This part joins the tiller of a ride-on hospital tug to its drive-wheel fork and turns 90° each way. Heights are from the underside of the fork's top plate, which is 7.94 mm thick with a 25 mm hole.

- 43 to 56 and 147 to 160: ball bearings, bore 30, with a loose spacer between their inner rings.
- 160 to 161: shim ring 30 × 42 × 1, between the upper inner ring and the stop arm.
- 161 to 169: stop arm, two tabs 6.15 wide reaching in to radius 10.7, front and rear.
- 170 to 177: tab washer below, then nut M30 × 1.5.
- 178 to 192: angle sensor, bore 28.1, with a 6.25 wide tongue at the rear.
- 192 to 240: tiller clamp, bore 28.02, rear key 8 × 7 × 32 centred at 216.

A 5 mm cable with a 9.6 mm plug, 32 mm long, must pass down inside and leave forward, below the bearings. Loads: 400 N rearward at height 747, or 440 N at the floor, 212 below the datum. Indoors.

Everything on the steering axis threads onto this shaft from above, so its diameters step down upward: a 36 mm collar, 29.98 mm through the bearings, then 28 mm for sensor and clamp. It is turned and milled from S355, welded to the fork, then zinc plated with the fits masked.

The collar carries the lower bearing. The nut clamps both inner rings and their spacer against it. A 24.85 mm spigot centres the shaft in the fork for welding.

A 16 mm bore takes the cable. The plug leaves through a 24 × 12 mm window in the collar, where the wall is thickest.

Two grooves, 6.35 mm wide, run out at the top. They drive stop arm and sensor without loose keys. A separate keyseat serves the tiller.

The handlebar pull governs. At the 28 mm step it gives 400 × 0.569 = 228 N m, about 150 MPa in the grooved section, against a yield of 345 at this thickness. Braking gives about 47 MPa at the lower bearing.

The model, in build123d:

```python
"""Steering shaft. z is the height above the floor: the underside of the fork's top plate lies at z = 212. x points forward."""

import math
from build123d import *

HEAVY = 7.94
HEAD_Z = 255
HEAD_LENGTH = 117
SHAFT_D = 30
SHAFT_COLLAR = 36
SHAFT_SPIGOT = 24.85
SHAFT_SEAT = 28
SHAFT_BORE = 16
SHAFT_FIT = SHAFT_D - 0.02  # slides through the inner rings, which the nut clamps against the spacer
HEAD_END = HEAD_Z + HEAD_LENGTH
STOP_ARM_Z = HEAD_END + 1
SHOULDER_Z = 390
SHAFT_TOP = 452
GROOVE_W, GROOVE_R = 6.35, 10.5  # front and rear, for the tabs of stop arm and angle sensor
YOKE_KEY, YOKE_KEY_Z = (8, 7, 32, 4), 428  # DIN 6885 A: width, height, length, depth in the shaft
CABLE_WINDOW = (226, 250, 12)  # from z, to z, width: at the front, and the console plug passes it
CROWN_Z = 212
CROWN_TOP = CROWN_Z + HEAVY
SIDE = Plane.XZ  # u = x, v = z; it looks along -y
CUT = Mode.SUBTRACT


def sin(a):
    return math.sin(math.radians(a))


def tan(a):
    return math.tan(math.radians(a))


def around(corners):
    """Each corner with its radius and the unit vectors toward the one before and the one after."""
    spots = [Vector(c[0], c[1]) for c in corners]
    return [(p, c[2] if len(c) > 2 else 0, (spots[k - 1] - p).normalized(), (spots[(k + 1) % len(spots)] - p).normalized()) for k, (p, c) in enumerate(zip(spots, corners))]


def outline(corners, plane=Plane.XY):
    """A sketch of straights and tangent arcs."""
    turns = []
    for p, r, a, b in around(corners):
        half = a.get_angle(b) / 2
        turns.append((p + a * (r / tan(half)), p + (a + b).normalized() * (r / sin(half) - r), p + b * (r / tan(half)), r))
    with BuildSketch(plane) as sketch:
        with BuildLine():
            for (start, middle, end, r), following in zip(turns, turns[1:] + turns[:1]):
                if r:
                    ThreePointArc(start, middle, end)
                Line(end, following[0])
        make_face()
    return sketch.sketch


def turned(profile, mode=Mode.ADD):
    """Adds a (radius, z) outline revolved about z."""
    revolve(outline(profile, SIDE), axis=Axis.Z, mode=mode)


def shaft_outside():
    """Radius and z of the steering shaft, from its foot up: 6006 seats, M30 x 1.5, the yoke's seat."""
    spigot, collar, r, seat = SHAFT_SPIGOT / 2, SHAFT_COLLAR / 2, SHAFT_FIT / 2, SHAFT_SEAT / 2
    return [(spigot - 0.5, CROWN_Z), (spigot, CROWN_Z + 0.5), (spigot, CROWN_TOP), (collar, CROWN_TOP), (collar, HEAD_Z), (r, HEAD_Z), (r, SHOULDER_Z - 0.5), (r - 0.5, SHOULDER_Z), (seat, SHOULDER_Z), (seat, SHAFT_TOP - 1), (seat - 1, SHAFT_TOP)]


def shaft_slots():
    """At the rear (-1) and at the front (1): from z, to z, width and floor of each slot."""
    wide, _, long, deep = YOKE_KEY
    groove = {"groove for the tabs": (STOP_ARM_Z - 4, SHAFT_TOP + 10, GROOVE_W, GROOVE_R)}
    return {-1: {**groove, "keyseat": (YOKE_KEY_Z - long / 2, YOKE_KEY_Z + long / 2, wide, SHAFT_SEAT / 2 - deep)}, 1: {**groove, "cable window": (*CABLE_WINDOW, 4)}}


with BuildPart() as shaft:
    turned(shaft_outside() + [(SHAFT_BORE / 2, SHAFT_TOP), (SHAFT_BORE / 2, CROWN_Z)])
    for s, slots in shaft_slots().items():
        for z0, z1, width, floor in slots.values():
            with BuildSketch(Plane(origin=(s * SHAFT_COLLAR, 0, 0), x_dir=(0, 0, 1), z_dir=(-s, 0, 0))):
                with Locations(((z0 + z1) / 2, 0)):
                    SlotOverall(z1 - z0, width)
            extrude(amount=SHAFT_COLLAR - floor, mode=CUT)

result = shaft.part
```
